The closing piece of a hand-operated vacuum valve, hung on a screw stem. Heights are from the seat, valve shut.

- Seat: flat ring, 23 to 35.5 mm diameter. Seal: O-ring 25.07 x 2.62 mm, kept in place when open, squeezed about 20% to a metal stop.
- Bellows: 34 mm outside, 22 mm inside, 0.1 mm leaf, welded on at 5 mm.
- Guide from 23.8 to 42 mm: bore 18 mm, one spline 2.94 mm wide reaching in to 8 mm radius.
- Travel 17 mm, stopped by a nut face at 45 mm.
- Stem end: a 14.8 mm bearing pad holds the underside of a 14 mm collar, 2.5 mm thick, 4.5 mm above the pad's base. Above the collar come a 1 mm washer and a DIN 472 15 x 1 circlip.
- Thrust 1.6 kN down, 1.1 kN up.
- Vacuum outside the bellows; 150 °C bake.
- No face-grooving tool.
- 3,000 yearly.

Seal, bellows weld and stem all meet in this piece, so it is one turning in 316L: a 34 mm disc, 5 mm thick, under a 17.9 mm boss.

The O-ring sits in a dovetail 2.05 mm deep, which gives 21% squeeze when the faces touch. The throat is 2.38 mm, narrower than the cord, with lips rounded to 0.25 mm. A small cutter opens the groove on a helix and a hooked tool turns the undercuts. A slot 1.2 mm deep vents both undercuts and stays clear of the sealing floor.

The disc's upper edge is a 0.7 mm weld lip with a relief behind it, to suit the thin leaf.

The boss ends at 28 mm, so it meets the nut after 17 mm. Its 15 mm pocket is 10.7 mm deep: the stack, 0.2 mm of play, the circlip's groove and 1.4 mm of edge. A 3 mm keyway takes the spline.

CAD program (CadQuery, mm):

```python
"""Poppet."""

import cadquery as cq
from math import radians, tan

EDGE, FIT = 0.3, 0.1  # broken edges; play in sockets and guides
SHELL_Z = 38
SEAT_T = 4
SEAT_Z = SHELL_Z + SEAT_T
TOP_Z = 75.5
TOP_T = 5
PLATE_Z, PLATE_T = TOP_Z + TOP_T, 4
BONNET_Z = PLATE_Z + PLATE_T
REGISTER = 2
STROKE = 17
BELLOWS_D = 34
LIP_T, RELIEF_W, RELIEF_D = 0.7, 1.1, 31.6  # weld lips
DISC_T = 5
SEAL_R = 14
SEAL_DEPTH = 2.05
DOVETAIL_THROAT, DOVETAIL_DEPTH, DOVETAIL_ANGLE, DOVETAIL_LIP, DOVETAIL_CORNER = 2.38, 1.85, 35, 0.25, 0.5
UNDERCUT = (DOVETAIL_DEPTH - DOVETAIL_CORNER) * tan(radians(DOVETAIL_ANGLE)) + DOVETAIL_LIP * (1 - tan(radians(45 + DOVETAIL_ANGLE / 2)))
VENT_SLOT_W, VENT_SLOT, VENT_SLOT_R = 1.2, 1.2, 11
BOSS_D = 17.9
POCKET_D = 15
THRUST_T = 1
END_PLAY = 0.2
PIVOT_L = 2.5
THRUST_FLOOR = 2
CLIP_D = 15.7
CLIP_SLOT = 1.1
CLIP_EDGE = 1.4
GUIDE_L = 16.7
SPLINE_W = 3
KEYWAY_FLOOR = 7.2
GUIDE_Z = BONNET_Z - REGISTER
KEYWAY_FROM = GUIDE_Z - GUIDE_L - SEAT_Z - STROKE - FIT
STOP_Z = 87
COLLAR_T = 2.5
POPPET_H = STOP_Z - STROKE - SEAT_Z
POCKET = CLIP_EDGE + CLIP_SLOT + END_PLAY + THRUST_T + COLLAR_T + PIVOT_L + THRUST_FLOOR


def dovetail():
    """Section of the poppet's seal groove, by radius and depth: its throat is narrower than the cord."""
    wide, flank = DOVETAIL_THROAT / 2 + UNDERCUT, DOVETAIL_DEPTH - DOVETAIL_CORNER
    wall = [(DOVETAIL_THROAT / 2, SEAL_DEPTH), (DOVETAIL_THROAT / 2, DOVETAIL_DEPTH), (wide, DOVETAIL_DEPTH), (wide, flank),
            (wide - flank * tan(radians(DOVETAIL_ANGLE)), 0), (wide, 0), (wide, -1)]
    points = [(SEAL_R - r, z) for r, z in wall] + [(SEAL_R + r, z) for r, z in reversed(wall)]
    throat = cq.selectors.BoxSelector(
        (SEAL_R - DOVETAIL_THROAT / 2, -0.1, -0.1), (SEAL_R + DOVETAIL_THROAT / 2, 0.1, 0.1)
    )
    return cq.Sketch().polygon(points + points[:1]).vertices(throat).fillet(DOVETAIL_LIP).reset()


lip, clip = DISC_T - LIP_T, POPPET_H - CLIP_EDGE
poppet = (
    cq.Workplane("XY")
    .circle(BELLOWS_D / 2).extrude(lip - RELIEF_W)
    .faces(">Z").workplane().circle(RELIEF_D / 2).extrude(RELIEF_W)
    .faces(">Z").workplane().circle(BELLOWS_D / 2).extrude(LIP_T)
    .faces(">Z").workplane().circle(BOSS_D / 2).extrude(POPPET_H - DISC_T)
    .faces("<Z or >Z").edges().chamfer(EDGE)
    .faces(">Z").workplane().hole(POCKET_D, POCKET)
)
clip_groove = cq.Workplane("XY", origin=(0, 0, clip - CLIP_SLOT)).circle(CLIP_D / 2).extrude(CLIP_SLOT)
seal_groove = cq.Workplane("XZ").placeSketch(dovetail()).revolve(360, (0, 0, 0), (0, 1, 0))

# vents both undercuts through the lips, and stays clear of the floor that seals
vent = (
    cq.Workplane("XY")
    .center(0, BELLOWS_D / 2)
    .slot2D(2 * (BELLOWS_D / 2 - VENT_SLOT_R) + VENT_SLOT_W, VENT_SLOT_W, 90)
    .extrude(VENT_SLOT)
)
keyway = (
    cq.Workplane("XZ", origin=(0, KEYWAY_FLOOR, 0))
    .center(0, POPPET_H)
    .slot2D(2 * (POPPET_H - KEYWAY_FROM) + SPLINE_W, SPLINE_W, 90)
    .extrude(-BOSS_D)
)

result = poppet.cut(clip_groove).cut(seal_groove).cut(vent).cut(keyway)
```
